An adjusting screw with an 11/16-32 thread sets the ball travel in a compressor's pilot valve, and this part must hold that setting against vibration. It is tightened against the flat end of a brass body, 24 mm across with two flats 21.3 mm apart; the screw's own 19 mm hexagon starts 9.8 mm above that face, and the last 2 mm below the hexagon have no thread. Air pushes the screw outward with up to 135 N. Fitters loosen the part with an ordinary inch spanner while they hold the screw with another, so the two must not share a size; 30,000 a year.

A jam nut does this with one plain part. It is drilled, tapped and parted from 7/8 inch C360 brass hexagon, so the flats need no milling, and its spanner size differs from the screw's 3/4 inch. The 22.2 mm across flats leaves 2.4 mm of metal outside the thread.

At 4 mm high it holds five turns of the 0.79 mm pitch, ample for 135 N plus the jamming load. It leaves 5.8 mm under the screw's head, so the nut can be backed well off while the screw is turned. Corners are skimmed and chamfered at 20° on both faces, so either side can bear on the body.

CAD program (FreeCAD, mm):

```python
"""Differential locknut."""

from math import cos, radians, sin, tan

import FreeCAD as App
import Part
from FreeCAD import Vector

DIFF_THREAD = 17.46
EDGE = 0.3
HEX_CORNERS, HEX_CHAMFER = 1.13, 20  # across the skimmed corners, as a multiple of the flats; angle
DIFF_NUT_HEX = 22.23
DIFF_NUT_H = 4


def hex_outline(flats, z0, z1, skimmed=HEX_CORNERS):
    """A hexagon's turned outline: corners skimmed, and chamfered on both faces."""
    corners = flats * skimmed
    drop = (corners - flats + EDGE) / 2 * tan(radians(HEX_CHAMFER))
    return [(flats - EDGE, z0), (corners, z0 + drop), (corners, z1 - drop), (flats - EDGE, z1)]


def hexagon(flats, z0, z1, skimmed=HEX_CORNERS):
    outline = [Vector(0, d / 2, z) for d, z in hex_outline(flats, z0, z1, skimmed)]
    profile = Part.makePolygon([Vector(0, 0, z0), *outline, Vector(0, 0, z1), Vector(0, 0, z0)])
    turned = Part.Face(profile).revolve(Vector(0, 0, 0), Vector(0, 0, 1), 360)

    radius = flats / 2 / cos(radians(30))
    points = [
        Vector(radius * cos(radians(a)), radius * sin(radians(a)), z0) for a in range(0, 360, 60)
    ]
    prism = Part.Face(Part.makePolygon(points + points[:1])).extrude(Vector(0, 0, z1 - z0))
    return prism.common(turned)


flats = DIFF_NUT_HEX
height = DIFF_NUT_H
thread = DIFF_THREAD

bore = Part.makeCylinder(thread / 2, height + 2, Vector(0, 0, -1))
result = hexagon(flats, 0, height).cut(bore)
Part.show(result)
```
